- Front door of a robot's control cabinet, opened by an electrician.
- Opening: 400 wide and 541 high. Datum: the middle of the sill's top edge, on the cabinet's front plane; x points to the lock side.
- Hinges on two Ø6 pins, one from below and one from above, at x = −177 and 13 mm behind the front plane. Opens outward by 120° or more.
- Closed, it rests on a stop on the lock side, 16 mm behind the front plane.
- Carries an M19 cam lock at x = 170, z = 266, and a main switch with an M22 hub at x = −116, z = 438; 260 g together.
- Needs an M5 earth point inside.
- Dusty hall. 100 a year.

A flat sheet this size would drum and twist, so the door is a shallow pan: 2 mm DC01, laser cut and folded on all four edges, 394 x 534 mm. That leaves 3 mm at the sides and bottom, and 4 mm at the top.

The side flanges are 16 mm deep, so the one at the lock lands on the stop with the face flush. Top and bottom flanges are 24 mm deep, because they hold the pins: 6.3 mm holes, 13 mm behind the face, keep almost 8 mm of metal to the edge.

The hinge edge must swing past the post, 23 mm from the pin. A sharp corner would need 23.9 mm; the bend, 4 mm in outside radius, passes at 22.4. Corners are notched, so nothing needs welding. Lock and switch have holes of 19.2 and 22.3 mm, and a 5 mm hole takes a pressed-in earth stud.

CAD program (CadQuery, mm):

```python
"""Door. Its face lies on z = 0, and z points into the cabinet; x points to the lock side, y up.
The origin is the door's middle, 270 above the sill's top edge. Heights in DOOR and EARTH count from the floor, 147 below that edge."""

import cadquery as cq

FOOT_H = 4
BEAM = (150, 120, 6)
DECK_T = 3
BEAM_TOP = FOOT_H + BEAM[1]
DECK_Z = BEAM_TOP + DECK_T
CAB_X0 = -948
CAB_Y = 220
RAIL = 20
SKIN_T = 2
CAB_IN = CAB_Y - RAIL
STRIP_Z = 688
PANEL_HOLE = 22.3
DOOR = dict(z0=DECK_Z + RAIL + 3, z1=STRIP_Z - 4, y=CAB_IN - 3, flange=(16, 24), pivot=(CAB_X0 + 13, -177), lock=(170, 413), switch=(-116, 585))
LOCK_HOLE = 19.2
EARTH = dict(door=(-120, 480))
STUD = (5, 12)  # self-clinching earth stud: thread and hole, length


def bent(width, length, high, t):
    """Folded sheet on z = 0, with a flange up from each side in x; t is also the inside radius."""
    inside = (
        cq.Workplane("XY", origin=(0, 0, t))
        .box(width - 2 * t, length, high, centered=(True, True, False))
        .edges("|Y and <Z")
        .fillet(t)
    )
    return (
        cq.Workplane("XY")
        .box(width, length, high, centered=(True, True, False))
        .edges("|Y and <Z")
        .fillet(2 * t)
        .cut(inside)
    )


def pan(x, y, flanges, t):
    """Sheet on z = 0, x by y about the origin, with a flange up from each edge; the corners are notched."""
    notch = 2 * (2 * t + 1)
    sides = bent(x, y - notch, flanges[0], t)
    ends = bent(y, x - notch, flanges[1], t).rotate((0, 0, 0), (0, 0, 1), 90)
    return sides.union(ends)


DOOR_MIDDLE = (DOOR["z0"] + DOOR["z1"]) / 2

half, deep = (DOOR["z1"] - DOOR["z0"]) / 2, DOOR["pivot"][0] - CAB_X0
door = pan(2 * DOOR["y"], 2 * half, DOOR["flange"], SKIN_T)

for (y, z), size in ((DOOR["lock"], LOCK_HOLE), (DOOR["switch"], PANEL_HOLE), (EARTH["door"], STUD[0])):
    door = door.cut(cq.Workplane("XY").center(y, z - DOOR_MIDDLE).circle(size / 2).extrude(SKIN_T))

# pivot holes, through both end flanges
door = door.cut(cq.Workplane("XZ").center(DOOR["pivot"][1], deep).circle(6.3 / 2).extrude(half, both=True))

result = door
```
